Of the slots that run the full 1290 mm of a robot's two aluminium frame members, eight need closing, and some of these hide access holes for screws; this part closes one slot against plastic dust and sprues. Measured from the member's face, the slot's mouth is 9 mm wide and 2.5 mm deep; below that it widens to 10.6 mm, down to a floor at 4.5 mm. End plates shut both ends. It carries no load, has to go in by hand after the end plates are on, must come out again for service, and lives at 10 to 40 °C in oil mist. Yearly need: 1600 pieces.

Some 2 km a year of one constant section calls for an extrusion, in its final colour and cut to length. Polypropylene bends far without cracking and withstands oil.

The section is a U, 8.9 mm wide, with a 1 mm web flush with the member's face. Its two legs end 0.25 mm above the slot's floor. Each leg has a barb that reaches 0.5 mm under the slot's lip and tapers towards the foot, so that a thumb can press it in. As the legs close, the web bows by about 0.22 rad at each end over 7.9 mm, a strain of roughly 3%, well under polypropylene's yield. Screws or glue would make the access holes slow to reach.

The weak point is heat. From 20 to 40 °C the strip wants to grow by up to 4 mm between the end plates. Whether the barbs hold it flat is to be tested.

The strip is 1283 ± 1 mm long, 7 mm less than the space between the end plates. At the full 1290 mm, one cut a little too long wouldn't go in flat; and with the web flush and 0.05 mm of play at each side, no tool would get under it to take it out. Pushed against one end plate, the strip leaves 6 to 8 mm open at the other at 20 °C, and at least 2 mm at 40 °C: enough for a hook of 1.5 mm wire under the middle of the web, which bows outward as it is pulled and draws the barbs in. The gap also has room for the 4 mm of growth, if the strip slides in its slot, but it lets some dust and small bits of sprue in at that end.

The model, in build123d:

```python
"""Member strip."""

from build123d import *

FRAME_FRONT = -865
FRAME_REAR = 425
SLOT_W = 9
SLOT_LIP = 2.5
SLOT_DEPTH = 4.5
STRIP_T, CLIP_PLAY, BARB_PLAY, BARB = 1, 0.05, 0.25, 0.5
MEMBER_L = FRAME_REAR - FRAME_FRONT
STRIP_GAP = 7  # left open at one end, for growth in heat and for the hook that takes the strip out; the cut is held to 1 mm either way
Z = Vector(0, 0, 1)


def outline(*points):
    """A polygon through the points, whichever way round they run."""
    turn = sum(a[0] * b[1] - b[0] * a[1] for a, b in zip(points, points[1:] + points[:1]))
    return Polygon(*(points if turn > 0 else points[::-1]), align=None)


def clip_leg(width, t):
    """The barbed leg of a clip-in cover on the side x > 0, from the mouth down to the foot."""
    edge, catch, foot = width / 2 - CLIP_PLAY, -SLOT_LIP - BARB_PLAY, BARB_PLAY - SLOT_DEPTH
    return [(edge, 0), (edge, catch), (width / 2 + BARB, catch), (edge - 0.1, foot), (edge - t, foot)]


def strip_section():
    half = clip_leg(SLOT_W, STRIP_T) + [(SLOT_W / 2 - CLIP_PLAY - STRIP_T, -STRIP_T)]
    with BuildSketch() as section:
        outline(*half, *[(-x, y) for x, y in half[::-1]])
    return section.sketch


section = strip_section()
length = MEMBER_L - STRIP_GAP

with BuildPart() as piece:
    extrude(section, amount=length, dir=Z)

result = piece.part
```
